The raised shelves of a delivery robot are formed ABS trays over flat aluminium carriers. Something has to support each tray's floor and hold the tray to its carrier.

- Datum: the carrier's top face. The carrier is 2.28 mm thick.
- The underside of the tray's floor lies 20.5 mm above the datum. The floor is 2.5 mm thick and must stay smooth on top.
- Five supports to a tray: one in the middle, and four at 105 mm across and 130 mm along from it. The carrier has a 4.6 mm hole at each.
- Load: a 5 kg payload may stand over a single support, and someone may lift the tray with 50 N.
- Food and drink are spilled on the tray.
- Two trays to a robot, 1,200 supports a year.

The tray's top has to stay unbroken, so the support is cemented under the floor and screwed from below. That calls for ABS, like the tray. It is sawn from 20 mm rod to 20.5 mm and drilled through, with no tooling.

Strength hardly matters: 50 N on the end ring of 306 mm² is 0.16 MPa, in compression or on the cement. The 20 mm diameter spreads the load under a floor only 2.5 mm thick.

The 3.3 mm hole is the pilot for a 4.2 × 13 mm tapping screw, which bites 10.7 mm after passing the carrier. Both ends are square and alike. The supports can be screwed to the carrier first and the tray then cemented onto all five at once, so that the carrier holds them in place while the cement sets.

CAD program (CadQuery, mm):

```python
"""Tray boss."""

import cadquery as cq

PILOT = {2.2: 1.7, 2.9: 2.3, 4.2: 3.3}
TRAY_WALL = 2.5
BOSS_D = 14
TRAY_H = 33
TRAY_DEPTH = 10
TRAY_BOSS_L = TRAY_H - TRAY_DEPTH - TRAY_WALL

d = BOSS_D + 6
bore = PILOT[4.2]
length = TRAY_BOSS_L

result = cq.Workplane("XY").circle(d / 2).circle(bore / 2).extrude(length)
```
